In a hand-cranked rotary table, this shaft turns a 36-tooth wheel 10° a turn against 8 N m at the wheel, which must not drive it back. The wheel is nitrided steel, 45.16 mm in pitch diameter at 30 mm centres, with plain helical teeth of module 1.25, 20° flanks and 4.8° lean, running in grease. Measured along the shaft from the mesh, 12 mm bushes lie at 19 to 31 and 52.5 to 64.5 mm, with 20 mm thrust flanges at their outer ends, followed by a thrust collar to 80.5 mm and a handwheel to 104 mm, both with 12 mm bores and set screws at 73 and 86 mm; the shaft is screwed into mesh through a 24 mm bore that ends 13 mm beyond it, and 1,500 a year are needed.

Ten degrees a turn on 36 teeth means a single-start worm with a lead of π × 45.16 / 36 = 3.94 mm. Its lead angle is 4.8°, below the 5.7° friction angle of greased steel at 0.1, so the wheel cannot turn it. Plain helical teeth touch the worm at a point, with an estimated 1400 to 1800 MPa still to be tested. The shaft is therefore turned from 42CrMo4, with its thread chased, and nitrided. The worm is 20 mm long, tapered at its front end to find the wheel's teeth. Behind it an 11.5 mm neck, just under the thread's root, lets the tool run out. A 17.3 mm shoulder then takes the thrust toward the handwheel, 8 / 0.0226 = 354 N, on the bush flange: 354 / 123 mm² = 2.9 MPa. The journal is ground to 11.97 mm, for 0.03 mm of clearance. A flat 1 mm deep for both set screws starts at 69 mm, past the outer bush, so the running surface stays round.

The model, in CadQuery:

```python
"""Worm shaft. A single right-hand start; the origin is at the mesh, and the flat faces +x."""

import math
import cadquery as cq

PLAY = 0.05
EDGE = 0.5
WORM_ANGLE = 24
CENTRES = 30
CRANK_FACE = 55
TABLE_ANGLE = -102.5
MODULE = 1.25
TEETH = 36
FLANK = 20
HELIX = 4.8
WORM_HALF, NECK_D, SHOULDER_FROM, SHOULDER_TO, SHAFT_D, FLAT_H, FLAT_FROM = 10, 11.5, 16, 19, 12, 1, 69
SHAFT_PLAY = 0.03
RIM_L = 10
DIAL_L = 15
DIAL_GAP = 0.2
HAND_T = 12.5
HAND_HUB_L = 11
HAND_ANGLE = 71
WHEEL_D = MODULE * TEETH / math.cos(math.radians(HELIX))
WORM_D, WORM_LEAD = 2 * CENTRES - WHEEL_D, math.pi * WHEEL_D / TEETH
SLEEVE_TO = CRANK_FACE + RIM_L
COLLAR_L = DIAL_L + 2 * DIAL_GAP
HAND_AT = SLEEVE_TO + PLAY + COLLAR_L
SHAFT_END = round(HAND_AT + HAND_HUB_L + HAND_T)

WORM_TIP, WORM_ROOT = WORM_D / 2 + MODULE, WORM_D / 2 - 1.25 * MODULE
WORM_GAP = WORM_LEAD / 2 - 2.5 * MODULE * math.tan(math.radians(FLANK))  # width of the groove's floor
FLAT_ANGLE = HAND_ANGLE - 90
WORM_PHASE = WORM_LEAD * ((WORM_ANGLE + 90 - TABLE_ANGLE) * TEETH / 360 + (FLAT_ANGLE - 180) / 360) % WORM_LEAD

shaft, spread = (SHAFT_D - SHAFT_PLAY) / 2, 3 * MODULE * math.tan(math.radians(FLANK))
groove = (
    cq.Workplane("XZ")
    .polyline([(WORM_ROOT, -WORM_GAP / 2), (WORM_ROOT + 3 * MODULE, -WORM_GAP / 2 - spread),
               (WORM_ROOT + 3 * MODULE, WORM_GAP / 2 + spread), (WORM_ROOT, WORM_GAP / 2)])
    .close()
    .sweep(cq.Wire.makeHelix(WORM_LEAD, WORM_LEAD, WORM_D / 2), isFrenet=True)
)
worm = (
    cq.Workplane("XZ")
    .polyline([(0, -WORM_HALF), (WORM_TIP - 2, -WORM_HALF), (WORM_TIP, 2 - WORM_HALF), (WORM_TIP, WORM_HALF), (NECK_D / 2, WORM_HALF),
               (NECK_D / 2, SHOULDER_FROM), (WORM_TIP, SHOULDER_FROM), (WORM_TIP, SHOULDER_TO), (shaft, SHOULDER_TO),
               (shaft, SHAFT_END - EDGE), (shaft - EDGE, SHAFT_END), (0, SHAFT_END)])
    .close()
    .revolve(360, (0, 0, 0), (0, 1, 0))
)
for k in range(-4, 3):
    worm = worm.cut(groove.translate((0, 0, WORM_PHASE + k * WORM_LEAD)))
worm = worm.cut(
    cq.Workplane("XY", origin=(SHAFT_D / 2 - FLAT_H, 0, FLAT_FROM))
    .box(SHAFT_D, SHAFT_D, SHAFT_END, centered=(False, True, False))
)

result = worm
```
